Left wing joint of a drone, body side. x is out from the centre plane, y aft, z up, in mm. The joint plane is x = 95.

- The rib is bonded into the foam body, in a recess from x 80 to 95 that ends at y 356.6.
- Its outside continues the wing section: chord from (y 220, z 76) to (430, 60), 3.3% camber, 11.5% thick: a 10.7% section opened out along the chord to a 3.2 mm trailing edge.
- Main sleeve: 12 diameter at y 280, z 79, ending at x 94, bonded in.
- Rear spar: 8 diameter at y 343, z 74. It slides out for packing and sets the wing's angle. Its distance from the sleeve varies slightly.
- Wing connector: 28 × 8 body at y 254, z 77.5, which must float 0.5 each way.
- Wing lock: an M3 screw from below at x 103, y 312, into a 4 mm insert. The wing's pad meets the rib at z 67.3.
- Load: 40 N vertically at the rear spar.
- 2,000 a year.

Foam can't hold spars to a tenth of a millimetre, so this rib does. It is a shallow cup in injection-moulded PA6-GF30, 15 mm deep with 1.2 mm walls. The rim stiffens the web and is itself the outer skin here; the foam is bonded to the web's flat back, at x 80. The cup parts at the joint plane.

- **Sleeve:** a 15.6 mm boss. Its bore narrows from 12.35 to about 12.1 mm, which gives draft and a film of glue.
- **Rear spar:** a slot, close in height because that sets the wing's angle, but 0.6 mm longer fore and aft to take up the spacing. Its mouth flares so the spar finds its way in.
- **Connector:** a 29 × 9 mm window leaves the 0.5 mm float.
- **Lock:** a tongue 10 mm wide runs 12.8 mm past the joint, so its screw is reached from below the wing. A slide forms the insert's hole.

Inside corners of the cup have a 0.6 mm radius, half the wall; the tongue's root has 0.5 mm, as the rim is close by.

The model, in CadQuery:

```python
"""Pod rib left."""

import math
import cadquery as cq

WING_ROOT = (95, 220, 76, 430, 60)  # x, nose y, nose z, tail y, tail z
WING_THICK, WING_CAMBER = 0.107, 0.033
FOAM_EDGE = 3.2  # trailing edges
WING_JOINT, RIB_DEPTH, RIB_END, RIB_WALL = WING_ROOT[0], 15, 356, 1.2
MAIN_SPAR, REAR_SPAR = (280, 79), (343, 74)  # y, z
REAR_SPAR_D = 8
SLEEVE_D = 12
WING_PLUG, WING_PLUG_SIZE, SOCKET_FLOAT = (254, 77.5), (28, 8), 0.5
WING_LOCK = (103, 312)
RIB_ROUND = 0.6
ROOT_ROUND = 0.5


def slope(degrees):
    return math.tan(math.radians(degrees))


def pin(x0, x1, at, d, draft):
    """A round boss or hole along x, d across at its start, that narrows toward its end by the draft."""
    length = abs(x1 - x0)
    way = cq.Vector(1 if x1 > x0 else -1, 0, 0)
    return cq.Workplane(obj=cq.Solid.makeCone(d / 2, d / 2 - length * slope(draft), length, cq.Vector(x0, *at), way))


def foil_height(s, up):
    """Height of the upper (1) or lower (-1) skin at the share s of the chord: a four-digit section with a blunt edge."""
    _, nose_y, nose_z, tail_y, tail_z = WING_ROOT
    chord = tail_y - nose_y
    mean = WING_CAMBER * ((0.8 * s - s * s) / 0.16 if s < 0.4 else (0.2 + 0.8 * s - s * s) / 0.36)
    half = 5 * WING_THICK * (0.2969 * s ** 0.5 - 0.126 * s - 0.3516 * s ** 2 + 0.2843 * s ** 3 - 0.1036 * s ** 4)
    return nose_z + (tail_z - nose_z) * s + chord * mean + up * (chord * half + FOAM_EDGE / 2 * s ** 0.5)


def foil_points(end):
    """(y, z) from y = end, over the top, round the nose and back underneath."""
    nose_y, chord = WING_ROOT[1], WING_ROOT[3] - WING_ROOT[1]
    reach = (end - nose_y) / chord
    shares = [(reach * (k / 12) ** 2, 1 if k < 0 else -1) for k in range(-12, 13)]
    return [(nose_y + s * chord, foil_height(s, up)) for s, up in shares]


def inset(points, by):
    """The same line moved toward the inside of the section."""
    moved = []
    for k, (y, z) in enumerate(points):
        (y0, z0), (y1, z1) = points[max(k - 1, 0)], points[min(k + 1, len(points) - 1)]
        length = math.hypot(y1 - y0, z1 - z0)
        moved.append((y - by * (z1 - z0) / length, z + by * (y1 - y0) / length))
    return moved


def closed(x, points):
    curve = cq.Edge.makeSpline([cq.Vector(x, *p) for p in points], parameters=list(range(len(points))))
    return cq.Wire.assembleEdges([curve, cq.Edge.makeLine(curve.endPoint(), curve.startPoint())])


def rib_cup(wall=0.0):
    """The root rib's outside or, with a wall, its room."""
    rim, web = WING_JOINT + (0.5 if wall else 0), WING_JOINT - (RIB_DEPTH - wall)
    wires = [
        closed(x, inset(foil_points(RIB_END - wall - draft), wall + draft))
        for x, draft in ((rim, 0), (web, 0.2))
    ]
    return cq.Workplane(obj=cq.Solid.makeLoft(wires, True))


def spar_slot(at, *stations):
    """A slot for the rear spar, which takes up the spars' spacing; each station is x and the play there."""
    sections = []
    for x, play in stations:
        half = REAR_SPAR_D / 2 + play
        section = cq.Sketch().rect(2 * half + 0.6, 2 * half).vertices().fillet(half - 0.3).reset()
        sections.append(section.moved(cq.Location(cq.Vector(0, 0, x))))
    return cq.Workplane("YZ", origin=(0, *at)).placeSketch(*sections).loft(ruled=True)


# The pod's rib is bonded on the pod's sleeve, with the rear spar in its slot to set the incidence.
web, mouth = WING_JOINT - RIB_DEPTH, WING_JOINT - 0.3
floor = web + RIB_WALL
(plug_y, plug_z), (plug_w, plug_h) = WING_PLUG, WING_PLUG_SIZE
lock_x, lock_y = WING_LOCK

# Height of the face on which the pod rib's tongue meets the wing rib's pad
lock_z = foil_height((lock_y - WING_ROOT[1]) / (WING_ROOT[3] - WING_ROOT[1]), -1) + 3


def inside_corner(edge):
    """The edges round the floor, and the two corners at the room's end wall."""
    c = edge.Center()
    return abs(c.x - floor) < 0.01 or (c.x < WING_JOINT - 1 and RIB_END - 2 < c.y < RIB_END - 0.5)


rib = (
    rib_cup()
    .cut(rib_cup(RIB_WALL))
    .union(pin(web + 0.5, mouth, MAIN_SPAR, SLEEVE_D + 3.6, 1))
    .union(pin(web + 0.5, mouth, REAR_SPAR, REAR_SPAR_D + 3.8, 1))
)
rib = rib.edges().filter(inside_corner).fillet(RIB_ROUND)

# lock tongue
low = lock_z + (web + 0.5 - lock_x) * slope(0.6)
tongue = (
    cq.Workplane("YZ", origin=(web + 0.5, lock_y, low + 4.45 / 2))
    .rect(10, 4.45)
    .extrude(lock_x + 4.8 - (web + 0.5), taper=0.6)
)
rib = (
    rib.union(tongue)
    .edges(
        cq.selectors.BoxSelector(
            (floor - 0.1, lock_y - 5.5, low - 0.5), (floor + 0.1, lock_y + 5.5, low + 5), boundingbox=True
        )
    )
    .fillet(ROOT_ROUND)
)

# main spar's sleeve, with a lead-in
rib = rib.cut(pin(WING_JOINT, web - 1, MAIN_SPAR, SLEEVE_D + 0.35, 0.5))
rib = rib.cut(pin(WING_JOINT, WING_JOINT - 1.5, MAIN_SPAR, SLEEVE_D + 1.7, 25))

# plug's socket
rib = rib.cut(
    cq.Workplane("XY", origin=(web, plug_y, plug_z)).box(6, plug_w + 2 * SOCKET_FLOAT, plug_h + 2 * SOCKET_FLOAT)
)

rib = rib.cut(spar_slot(REAR_SPAR, (WING_JOINT, 0.7), (WING_JOINT - 1.2, 0.19), (web - 1, 0.05)))

# lock hole
rib = rib.cut(cq.Workplane("XY", origin=(lock_x, lock_y, lock_z - 40)).circle(4 / 2).extrude(46))

result = rib
```
